Design the tool-carrying top of a small linear unit's carriage; 500 a year.

- Load: a 25 kg tool and 800 N along the travel.
- Datum: carriage middle; z from the unit's underside. The unit is 60 mm wide.
- It rests on the core's two faces at z = 66.5, within x = ±25 and y = 16.2 to 25 each side. These have M3 threads at x = ±5 and ±21, y = ±20, and 3 mm dowels at (-12, -20) and (12, 20).
- Tool plates bolt to two threaded steel bars, 170 x 9 x 4 mm overall, at y = ±20. The 1.3 mm high noses of these bars are 5.6 mm wide and point up.
- A steel strip, 31 mm wide, passes under it, at most 67.2 mm high. Four plastic runners guide it, tops at z = 71, M2 threads at x = ±30 and ±59, y = ±12.5.
- Moulded covers butt at x = ±87, each with two M3 screws at y = ±20, z = 69.5. The joints must keep out a 1 mm wire.
- Felts, 2 mm thick, hang at y = ±27.5 to wipe the body, whose top is at z = 60.
- Grease goes from an M4 nipple on the front to the core at (11, -19.5).

Everything that runs along the travel is one section: two T-slots, the strip's passage, the felt grooves and a groove in each side. That makes it an extrusion in 6063-T6, with milled ends and holes, anodised.

The T-slots have a 6.2 mm mouth and a 9.8 mm chamber, 4.6 mm deep, so the bars slide in with 0.3 mm or more at each side. The fixing screws sit in the slot floors. Their 6 mm counterbores fit through the mouth, and the heads end 0.1 mm below the floor, so the bars pass over them. Thrust goes through the two dowels: 400 N on 7.1 mm² is 57 MPa.

The passage is 32.4 mm wide and ends at z = 71, where countersunk screws from above hold the runners.

At each end the middle band runs on as a tongue 8 mm long and 1.5 mm thick. It laps over the cover, so the joint is no straight way in. The nipple sits in a flat pad, 8.5 mm across, that takes a nut driver.

The part in CadQuery (millimetres):

```python
"""Belt carriage top."""

import math
import cadquery as cq


def both(*values):
    return [side * value for value in values for side in (-1, 1)]


def grid(xs, ys):
    return [(x, y) for x in xs for y in ys]


PITCH = {2: 0.4, 2.5: 0.45, 3: 0.5, 4: 0.7, 5: 0.8, 6: 1}  # ISO 261 coarse threads
CLEARANCE = {2: 2.4, 2.5: 2.9, 3: 3.4, 4: 4.5, 5: 5.5, 6: 6.6}  # ISO 273 medium holes
COUNTERBORE = {3: 6, 4: 7.5, 5: 9.5, 6: 10.5}  # for ISO 4762 heads
COUNTERSINK = 2.24  # ISO 10642 head, in thread diameters
RUN_OUT = 3  # pitches drilled beyond a blind thread
DIE_RADIUS = 0.4  # on the section's corners that give no radius of their own
DOWEL_PLAY = 0.02  # in the piece that is lifted off
PROFILE_PLAY = 0.3  # a side, where one profile lies in another
INLET_D = 2


class Belt:
    """Size 60 unit with a toothed belt."""

    # body
    width, height, length = 60, 60, 366
    # carriage core
    wing_w, mount_z = 50, 66.5
    mounts, mount_screw, mount_seat = grid(both(5, 21), both(20)), (3, 8), 69.3
    top_dowels, top_dowel = [(-12, -20), (12, 20)], (3, 8)
    # carriage top and covers
    top_l, top_z, skirt_z = 174, 77, 62.5
    top_corner, tongue, tongue_r = 1, 8, 1.5  # the tongue laps over each end cover, between the slots
    top_slot_y, top_slot = 20, (6.2, 1.5, 9.8, 4.6)  # mouth, lip, chamber, depth
    groove_z, groove = 69.5, (3, 2.2)
    passage_w, passage_z = 32.4, 71
    deflector_xs, deflector_y, deflector_screw = (30, 59), 12.5, (2, 10)
    cover_holes, cover_screw, cover_grip = grid(both(20), [groove_z]), (3, 12), 6
    wiper_y, wiper_w = 27.5, 2
    nipple_xs, nipple_thread, nipple_pad = (11,), 4, (8.5, 2.5)  # the pad takes a nut driver
    inlet_y = -19.5


def core_d(size):
    return round(size - PITCH[size], 2)


def mirrored(half):
    """The right half of an outline, and its left half after it."""
    return half + [(-x, *rest) for x, *rest in half[::-1] if x]


def profile(corners, radius=0):
    """A polygon with rounded corners; a corner's third number is its own radius."""
    points = [cq.Vector(*corner[:2]) for corner in corners]
    outline = cq.Workplane("YZ")
    for k, (point, corner) in enumerate(zip(points, corners)):
        r = corner[2] if len(corner) > 2 else radius
        back = (points[k - 1] - point).normalized()
        ahead = (points[(k + 1) % len(points)] - point).normalized()
        half = back.getAngle(ahead) / 2
        start = point + back * (r / math.tan(half))
        end = point + ahead * (r / math.tan(half))
        outline = outline.lineTo(start.x, start.y) if k else outline.moveTo(start.x, start.y)
        if r:
            middle = point + (back + ahead).normalized() * (r / math.sin(half) - r)
            outline = outline.threePointArc((middle.x, middle.y), (end.x, end.y))
    return outline.close()


def t_slot(mouth, lip, chamber, depth):
    """Half a T-slot as (across, depth), from the face inward."""
    return [(mouth / 2, 0), (mouth / 2, lip), (chamber / 2, lip), (chamber / 2, depth)]


def top_section(u):
    w, pocket, passage, (groove_w, groove_d) = u.width / 2, u.wing_w / 2 + PROFILE_PLAY, u.passage_w / 2, u.groove
    wiper = [(u.wiper_y - a, u.skirt_z + z, *r) for a, z, *r in mirrored([(u.wiper_w / 2, 0), (u.wiper_w / 2, u.wiper_w, 0)])]
    groove = [(w - depth, u.groove_z - a) for a, depth in mirrored([(groove_w / 2, 0), (groove_w / 2, groove_d)])]
    slot = [(u.top_slot_y + a, u.top_z - depth) for a, depth in mirrored(t_slot(*u.top_slot))]
    half = [
        (passage, u.passage_z),
        (passage, u.mount_z),
        (pocket, u.mount_z, 0.2),
        (pocket, u.skirt_z),
        *wiper,
        (w, u.skirt_z),
        *groove,
        (w, u.top_z, u.top_corner),
        *slot,
    ]
    return profile(mirrored(half), DIE_RADIUS)


def nipple_depth(u):
    return u.nipple_pad[1] + u.nipple_thread + 1


def nipple_hole_depth(u):
    return u.width / 2 + u.inlet_y + INLET_D / 2 + 0.1


def cover_thread_depth(u):
    return u.cover_screw[1] - u.cover_grip + 2


def tongue_outline(u):
    """The top's middle band, from above."""
    return (
        cq.Sketch()
        .rect(u.top_l + 2 * u.tongue, 2 * u.top_slot_y - u.top_slot[0])
        .vertices()
        .fillet(u.tongue_r)
    )


u = Belt

floor = u.top_z - u.top_slot[3]
lip = u.top_slot[1]
top = top_section(u).extrude(u.top_l / 2 + u.tongue, both=True)

# tongues
face = cq.Workplane("XY", origin=(0, 0, u.top_z))
beside = (
    face.rect(u.length, u.width + 2).extrude(-lip)
    .cut(face.placeSketch(tongue_outline(u)).extrude(-lip))
    .cut(face.rect(u.top_l, u.width + 2).extrude(-lip))
)
below = (
    cq.Workplane("XY", origin=(0, 0, u.top_z - lip))
    .pushPoints(grid(both((u.top_l + u.tongue) / 2), [0]))
    .rect(u.tongue, u.width)
    .extrude(-u.height)
)
top = top.cut(beside).cut(below)

# mounting screws and dowels, from the floor of the slots
slot_floor = cq.Workplane("XY", origin=(0, 0, floor))
size = u.mount_screw[0]
top = (
    top.copyWorkplane(slot_floor)
    .pushPoints(u.mounts)
    .cboreHole(CLEARANCE[size], COUNTERBORE[size], floor - u.mount_seat, floor - u.mount_z)
)
top = (
    top.copyWorkplane(slot_floor)
    .pushPoints(u.top_dowels)
    .hole(u.top_dowel[0] + DOWEL_PLAY, floor - u.mount_z)
)

# deflector screws
size = u.deflector_screw[0]
top = (
    top.copyWorkplane(cq.Workplane("XY", origin=(0, 0, u.top_z)))
    .pushPoints(grid(both(*u.deflector_xs), both(u.deflector_y)))
    .cskHole(CLEARANCE[size], COUNTERSINK * size, 90, u.top_z - u.passage_z)
)

# grease nipple and inlet
front = cq.Workplane("XZ", origin=(0, -u.width / 2, 0))
for d, depth in (
    u.nipple_pad,
    (u.nipple_thread, nipple_depth(u)),
    (core_d(u.nipple_thread), nipple_hole_depth(u)),
):
    top = top.copyWorkplane(front).pushPoints(grid(u.nipple_xs, [u.groove_z])).hole(d, depth)
inlet = (
    cq.Workplane("XY", origin=(0, 0, u.mount_z))
    .pushPoints(grid(u.nipple_xs, [u.inlet_y]))
    .circle(INLET_D / 2)
    .extrude(u.groove_z - u.mount_z)
)
top = top.cut(inlet)

# cover screws
size = u.cover_screw[0]
for side in (-1, 1):
    end = cq.Workplane(cq.Plane(origin=(side * u.top_l / 2, 0, 0), xDir=(0, side, 0), normal=(side, 0, 0)))
    for d, depth in (
        (size, cover_thread_depth(u)),
        (core_d(size), cover_thread_depth(u) + RUN_OUT * PITCH[size]),
    ):
        top = top.copyWorkplane(end).pushPoints(u.cover_holes).hole(d, depth)

result = top
```
